A fishing drone holds its line's wire loop between two 8 mm steel balls that springs press together in a tube of 8.1 mm bore. We need the piece between each ball and its spring.

All positions run along the tube from the point where the balls touch. The ball's centre is at 4 mm. The spring is 6.5 mm outside and 4.5 mm inside. Its far end rests on an adjuster's flat face at 19.6 mm, and there it is 9.8 mm long and gives 36 N.

When the loop is let go, each ball moves back up to 0.65 mm and the force rises to 42 N. At this setting the ball must not move back more than 1 mm. The pull-out force should change little between dry, wet and salty, so the ball has to turn easily. The tube is open to the sea. 800 a year.

Friction at the ball is what would spoil the pull-out force, so the seat is PTFE, which stays slippery wet or dry and doesn't corrode. All its faces are round, so it is turned from rod.

The ball sits in a 120° cone and touches it on a circle 4 mm across. The cone centres the ball. As the loop is pulled out, the ball turns about an axis across the tube, and the circle lies 3.5 to 4 mm from that axis. So friction has nearly the ball's full radius as its lever, and it is the PTFE that keeps it low.

The body is 8 mm across, 0.05 mm a side in the tube, and runs from 7 to 9.8 mm. Its back face is the spring's seat. There 42 N on the spring's ring of 17 mm² is 2.4 MPa. PTFE may creep a little under that. The adjuster can't take it up, as at this setting its knob already meets the tube's end, but 0.1 mm of creep would cost only about 1 N of the 36 N.

A 4.2 mm stem guides the spring from inside. It ends at 18.6 mm, 1 mm short of the adjuster's face, and so stops the ball's travel.

The part in FreeCAD (millimetres):

```python
"""Ball seat. The ball rolls in its slippery cone, so that salt and wet change the pull-out little; its stem guides the spring and ends the ball's travel."""

import math
import FreeCAD as App
import Part
from FreeCAD import Vector

LEAD_IN = 0.3
BALL_D = 8
TRIP_SPRING = {"wire": 1, "outer": 6.5, "active_coils": 5.5, "free_length": 13.55, "fitted_length": 9.8}
BALL_TRAVEL = 1
SEAT_FRONT, SEAT_CONE, SPRING_SEAT, GUIDE_D = 7, 120, 9.8, 4.2
ADJUSTER_Y = SPRING_SEAT + TRIP_SPRING["fitted_length"]


def turned(profile):
    """A solid of revolution about z through (radius, z) corners."""
    points = [Vector(r, 0, z) for r, z in profile]
    face = Part.Face(Part.makePolygon(points + points[:1]))
    return face.revolve(Vector(0, 0, 0), Vector(0, 0, 1), 360)


SEAT_APEX, GUIDE_END = BALL_D / 2 * (1 + 1 / math.sin(math.radians(SEAT_CONE / 2))), ADJUSTER_Y - BALL_TRAVEL
SEAT_MOUTH = 2 * (SEAT_APEX - SEAT_FRONT) * math.tan(math.radians(SEAT_CONE / 2))
BALL_SEAT = [(0, SEAT_APEX), (SEAT_MOUTH / 2, SEAT_FRONT), (BALL_D / 2 - LEAD_IN, SEAT_FRONT), (BALL_D / 2, SEAT_FRONT + LEAD_IN), (BALL_D / 2, SPRING_SEAT), (GUIDE_D / 2, SPRING_SEAT),
             (GUIDE_D / 2, GUIDE_END - LEAD_IN), (GUIDE_D / 2 - LEAD_IN, GUIDE_END), (0, GUIDE_END)]

result = turned(BALL_SEAT)
Part.show(result)
```
